- Function: the fixed axle of a rope pulley, held at one end only.
- The pulley is 14 mm wide. Its sintered bush has an 18 mm bore, is 22 mm outside and 12 mm long. The pulley must turn freely and can't be allowed to walk off.
- Datum: the face of an 8 mm steel lug with a 12.5 mm hole. The pulley's middle is 7.5 mm in front of it.
- Behind the lug there is room for an M12 lock nut, 14.4 mm high.
- Rope load: 566 N across the pin at the pulley's middle, a few slow turns at a time.
- Grease, dust and damp hands; it must not rust.
- Yearly need: 1,200.

This is a shoulder bolt. Head, journal and thread come from one piece of 24 mm hexagon bar, turned in free-cutting steel and zinc plated.

- The journal is 17.9 mm for the 18 mm bush, and 15 mm long: 0.5 mm of play on each side of the pulley when the nut is tight.
- Its shoulder clamps on the lug, so tightening the nut can't pinch the pulley.
- The head is 24 mm across flats. That covers the 22 mm bush and keeps the pulley on.
- The M12 end is 25 mm long: 8 for the lug, 14.4 for the nut, and 2.6 to spare.

The bush sees 566/(18 x 12) = 2.6 MPa. At the lug the pin bends with 566 N x 7.5 mm, about 45 MPa even on the thread's core. Free-cutting steel is ample.

The part in FreeCAD (millimetres):

```python
"""Pulley pin."""

import math

import FreeCAD as App
import Part
from FreeCAD import Vector

PULLEY_W = 14
PULLEY_BORE = 18
PULLEY_PIN_FLATS, PULLEY_PIN_THREAD, PULLEY_PIN_L = 24, 12, 25


def hexagon(flats, z=0):
    radius = flats / 2 / math.cos(math.radians(30))
    corners = [Vector(radius * math.cos(math.radians(a)), radius * math.sin(math.radians(a)), z) for a in range(0, 360, 60)]
    return Part.Face(Part.makePolygon(corners + corners[:1]))


def chamfered_cylinder(d, bottom, top, size):
    """A cylinder about z with its top edge chamfered."""
    cylinder = Part.makeCylinder(d / 2, top - bottom, Vector(0, 0, bottom))
    rim = [e for e in cylinder.Edges if abs(e.CenterOfMass.z - top) < 0.001]
    return cylinder.makeChamfer(size, rim)


journal, d, flats = PULLEY_W + 1, PULLEY_PIN_THREAD, PULLEY_PIN_FLATS
crown = -journal - 6

thread = chamfered_cylinder(d, 0, PULLEY_PIN_L, 1.2)
bearing = chamfered_cylinder(PULLEY_BORE - 0.1, -journal, 0, 0.4)

# The head's corners are bevelled by a cone that rises 2 over a radius of 3.5
head = hexagon(flats, crown).extrude(Vector(0, 0, 6))
bevel = Part.makeCone((flats - 1) / 2, (flats - 1) / 2 + 6 * 3.5 / 2, 6, Vector(0, 0, crown))
head = head.common(bevel)

result = bearing.multiFuse([thread, head]).removeSplitter()
Part.show(result)
```
